A loose, see-through cover is needed for a 24-well culture plate, 200,000 a year. Heights are from the bench, plan sizes from the plate's centre.

The plate's upper wall rises from a ledge at 12.0, where it measures 124.2 × 82.0 mm, to 20.2, where it measures 123.9 × 81.7 and is 1 mm thick. Its rear left corner is cut 6.3 mm. Inside it the deck lies at 18.4. Wells stand 4 × 6 at 19.3 mm pitch, centred; any may hold an insert whose 18.4 mm flange tops out at 20.1 and shifts 0.25 mm.

Stay within the 127.76 × 85.48 mm footprint and above 12, since grippers hold the plate below that. Nine filled sets of 75 g may stand on top. Their skirts measure 125.0 × 82.7 mm inside, and their wells end 1.2 mm above the skirt's foot. Ten sets must fit in 250 mm.

Gas gets in, dust stays out, drops don't wander between wells, and it fits one way round.

Gas in and dust out calls for a winding path, which needs no gasket or filter. Eight pads, 0.7 mm high, rest on the plate's wall and leave a vent between them. A baffle dips 0.5 mm behind that wall. Nine sets above put 6.6 N on the pads, about 0.8 N each.

The skirt is 127.0 × 84.8 mm outside, within the footprint, and ends at 12.9. Ribs at the pads, with 15° lead-ins, hold the play to 0.2 mm a side. The same cut corner allows one orientation only.

Under the 1.2 mm ceiling, 24 rings 0.4 mm high stop drops from running across, and stay 0.4 mm above flange level. On top, a 0.8 mm rim enters the next skirt with over 0.3 mm a side, so sets stack at 22.1 mm.

It is injection moulded in clear polystyrene with draft on every wall and rib. The gate is on a 0.2 mm pip in the middle, between four rings and below the rim's top.

CAD program (build123d, mm):

```python
"""Lid. Z 0 is the skirt's lower edge, 12.9 above the bench when the lid is on."""

from math import radians, sqrt, tan
from build123d import *

BLEND = 0.3
DRAFT = 1
LIP_DRAFT = 5
BODY_L, BODY_W, BODY_R, INSIDE_R = 124.2, 82, 1.2, 0.5  # the upper wall at the ledge, which an SBS lid goes over
KEY = 6.3  # the cut corner at well A1
COLUMNS, ROWS, PITCH = 6, 4, 19.3  # the grid is centred on the footprint
LID_PLAY, LID_WALL = 0.4, 1  # an SBS lid, 127 long, which stays within the plate's skirt
CEILING_Z, LID_TOP, LID_H, LID_R = 8, 9.2, 10, 2
STACK_W = 1.2  # a rim with the upper wall's outline, which goes into the skirt of the next plate
RING_D, RING_W, RING_H = 19, 0.6, 0.4
BAFFLE_IN, BAFFLE_W = 1.5, 0.9  # a rib under the ceiling, between the plate's wall and the flanges of parked inserts
BAFFLE_H, BAFFLE_DRAFT = 1.2, 10  # it dips 0.5 behind that wall
PAD_X, PAD_Y, PAD_W, PAD_L = 38, 19, 0.8, 2.5
PAD_H = 0.7  # the vent over the plate's edge
GUIDE, GUIDE_H = 0.2, 4.5
GUIDE_LEAD = 15  # degrees
PIP_D = 1.6  # the gate
PIP_H = 0.2  # its stub stays under the stacking rim


def lean(height, angle=DRAFT):
    return height * tan(radians(angle))


def keyed(grow, radius):
    """The outline of the upper wall with its cut corner, grown on every side."""
    x, y, cut = BODY_L / 2 + grow, BODY_W / 2 + grow, KEY + grow * (2 - sqrt(2))
    with BuildSketch(mode=Mode.PRIVATE) as outline:
        Polygon((x, y), (cut - x, y), (-x, y - cut), (-x, -y), (x, -y), align=None)
        fillet(outline.vertices(), radius)
    return outline.sketch


ceiling = Plane.XY.offset(CEILING_Z)
grow = LID_PLAY - lean(CEILING_Z)  # where the skirt meets the ceiling
with BuildPart(mode=Mode.PRIVATE) as ring:
    with BuildSketch(Plane.XZ), Locations((RING_D / 2, CEILING_Z - RING_H / 2)):
        Trapezoid(RING_W, RING_H, 90 - LIP_DRAFT, rotation=180)
    revolve(axis=Axis.Z)
# each of eight pads rests on the plate's edge; its rib centres the lid, and runs out into the skirt as a lead-in
with BuildPart(mode=Mode.PRIVATE) as pad:
    with BuildSketch(ceiling):
        Rectangle(2 * GUIDE, PAD_W)
    extrude(amount=-GUIDE_H, taper=DRAFT)
    split(bisect_by=Plane((-GUIDE / 2, 0, CEILING_Z - GUIDE_H), z_dir=(-1, 0, lean(1, GUIDE_LEAD))))
    with BuildSketch(ceiling), Locations((-GUIDE, 0)):
        Rectangle(GUIDE + PAD_L, PAD_W, align=(Align.MIN, Align.CENTER))
    extrude(amount=-PAD_H, taper=DRAFT)
with BuildPart() as lid:
    with BuildSketch():
        add(keyed(LID_PLAY + LID_WALL, LID_R))
    extrude(amount=LID_TOP, taper=DRAFT)
    fillet(lid.edges().group_by(Axis.Z)[-1], BLEND)
    with BuildSketch():
        add(keyed(LID_PLAY, LID_R - LID_WALL))
    extrude(amount=CEILING_Z, taper=DRAFT, mode=Mode.SUBTRACT)
    fillet(lid.edges(Select.LAST).group_by(Axis.Z)[-1], BLEND)
    # baffle, condensation rings and pads
    with BuildSketch(ceiling):
        add(keyed(-BAFFLE_IN, BODY_R))
    extrude(amount=-BAFFLE_H, taper=BAFFLE_DRAFT)
    with BuildSketch(ceiling.offset(-BAFFLE_H)):
        add(keyed(lean(BAFFLE_H, BAFFLE_DRAFT) - BAFFLE_IN - BAFFLE_W, INSIDE_R))
    extrude(amount=BAFFLE_H, taper=BAFFLE_DRAFT, mode=Mode.SUBTRACT)
    with GridLocations(PITCH, PITCH, COLUMNS, ROWS):
        add(ring.part)
    with Locations(*[Pos(side * (BODY_L / 2 + grow), y) * Rot(Z=90 + 90 * side) for side in (1, -1) for y in (PAD_Y, -PAD_Y)],
                   *[Pos(x, side * (BODY_W / 2 + grow)) * Rot(Z=-90 * side) for side in (1, -1) for x in (PAD_X, -PAD_X)]):
        add(pad.part)
    # stacking rim and gate pip
    with BuildSketch(Plane.XY.offset(LID_TOP)):
        add(keyed(0, BODY_R))
    extrude(amount=LID_H - LID_TOP, taper=LIP_DRAFT)
    with BuildSketch(Plane.XY.offset(LID_H)):
        add(keyed(-STACK_W, INSIDE_R))
    extrude(amount=LID_TOP - LID_H, taper=LIP_DRAFT, mode=Mode.SUBTRACT)
    with BuildSketch(Plane.XY.offset(LID_TOP)):
        Circle(PIP_D / 2)
    extrude(amount=PIP_H, taper=LIP_DRAFT)

result = lid.part
```
